Cutting tool for a rotary mower that works on rough banks full of stones. Two hang under a spinning bar, 600 a year plus spares.

All radii are from the vertical shaft. Each tool swings freely on a fixed, hardened bush, 19.7 mm across, at 275 mm. It has a slot 5.5 mm high to turn in, between the bar above and a flange 36 mm across below. The bar is 70 mm wide and ends at 305 mm. The tool must cut out to 400 mm; the deck's wall begins at 412 mm. After hitting a stone it folds back under the bar, and must then stay at least 60 mm from the shaft's axis, where bolt heads are.

The shaft turns at 2280 rpm, clockwise from above. A broken tool is a projectile, so it may bend but must not shatter. Fitters will regrind it.

Speed sets the load. A flat blade 155 mm long, 60 wide and 5 thick weighs about 0.32 kg with its centre near 325 mm, so it pulls 0.32 x 0.325 x 239² = 6 kN on the bush. Beside the eye some 180 mm² is left, 33 MPa, which leaves plenty for impacts.

The 5 mm thickness leaves 0.5 mm of play in the slot, and the 20 mm eye leaves 0.3 mm on the bush, so the blade swings even when dirty. It reaches from 245 to 400 mm. Folded back, its far corner comes no nearer than about 147 mm to the axis.

The steel is 42CrMo4, hardened and tempered tough, so that it holds an edge but bends before it breaks. The outline is laser cut, the eye drilled and reamed before hardening, and the edge ground last. The leading side is bevelled at 30 degrees from above, down to a 0.5 mm land, so the edge lies at the bottom and can be reground. The inner corners are rounded to 20 mm.

CAD program (FreeCAD, mm):

```python
"""Knife. Its -y edge leads, and is ground from above."""

import math

import FreeCAD as App
import Part
from FreeCAD import Vector


def polar(radius, angle, centre=(0, 0)):
    return (centre[0] + radius * math.cos(math.radians(angle)), centre[1] + radius * math.sin(math.radians(angle)))


LEAD = 0.5  # land left under the bevel
CUT_R = 400
KNIFE_T = 5
KNIFE_W = 60
KNIFE_L = 155
KNIFE_BEVEL = 30
KNIFE_PIVOT = 275
KNIFE_EYE = 20


def round_corners(shape, radius, *corners):
    """Round the plate's upright edges at the given (x, y) corners."""
    middles = [Vector(x, y, KNIFE_T / 2) for x, y in corners]
    edges = [e for e in shape.Edges if any(e.CenterOfMass.distanceToPoint(m) < 1e-4 for m in middles)]
    return shape.makeFillet(radius, edges)


KNIFE_TIP = math.sqrt(CUT_R ** 2 - (KNIFE_W / 2) ** 2)
KNIFE_HEEL = CUT_R - KNIFE_L

part = Part.makeBox(KNIFE_TIP - KNIFE_HEEL, KNIFE_W, KNIFE_T, Vector(KNIFE_HEEL, -KNIFE_W / 2, 0))
part = round_corners(part, 20, (KNIFE_HEEL, -KNIFE_W / 2), (KNIFE_HEEL, KNIFE_W / 2))
part = round_corners(part, 8, (KNIFE_TIP, KNIFE_W / 2))
part = part.cut(Part.makeCylinder(KNIFE_EYE / 2, KNIFE_T, Vector(KNIFE_PIVOT, 0, 0)))

bevel = [(-KNIFE_W / 2, LEAD), polar(20, KNIFE_BEVEL, (-KNIFE_W / 2, LEAD)), (-KNIFE_W / 2, 20)]
points = [Vector(CUT_R, y, z) for y, z in bevel]
profile = Part.Face(Part.makePolygon(points + points[:1]))
part = part.cut(profile.extrude(Vector(-KNIFE_L, 0, 0)))

result = part
Part.show(result)
```
